At the front of a tracked mower's track frame, the 6 mm outer side plate ends in a free tongue, 161 mm long and about 132 mm high, that guides the idler's fork from inside. The tongue needs reinforcing on its outer face. Measured from its root at the lower edge, the idler's axis lies 136 mm forward and 59 mm up, and on a cross slope it can push the tongue outward with 4 kN; the track's edge is 24 mm outside the plate's face, and another reinforcement behind the root ends in a V-shaped notch whose bottom is 53 mm back and 47 mm up. It lives among stones and wet soil, and 120 are needed a year.

The tongue alone can't take the push. 4 kN × 136 mm is 544 N m, and on a 132 × 6 mm section that means nearly 690 MPa. A 12 mm S355 plate welded over it carries most of the moment even if the two bend separately, at about 140 MPa, and it leaves 12 mm to the track's edge.

It is a flat laser-cut blank with no holes, because nothing bolts through here. The outline follows the tongue but stands 6 to 10 mm proud of it, which gives a ledge for a fillet weld along the thin plate's edge. At the rear it runs out in a blunt point that reaches past the root into the neighbour's notch, so the stiffness doesn't end on one straight line across the plate. The corners have 10 mm radii.

The part in CadQuery (millimetres):

```python
"""Nose pad. x is forward and z up; the tongue's root at its lower edge lies at x = 441, z = 96, and y = 0 is the middle of the pad's thickness."""

import cadquery as cq

PAD_T = 12
NOSE_PAD = [(442, 235), (584, 234), (610, 203), (612, 109), (585, 91), (442, 90), (425, 115), (394, 143), (428, 176)]


def side_plate(corners, r, t):
    """A flat plate that stands lengthwise, about y = 0."""
    return (
        cq.Workplane("XZ")
        .polyline(corners)
        .close()
        .extrude(t / 2, both=True)
        .edges("|Y")
        .fillet(r)
    )


result = side_plate(NOSE_PAD, 10, PAD_T)
```
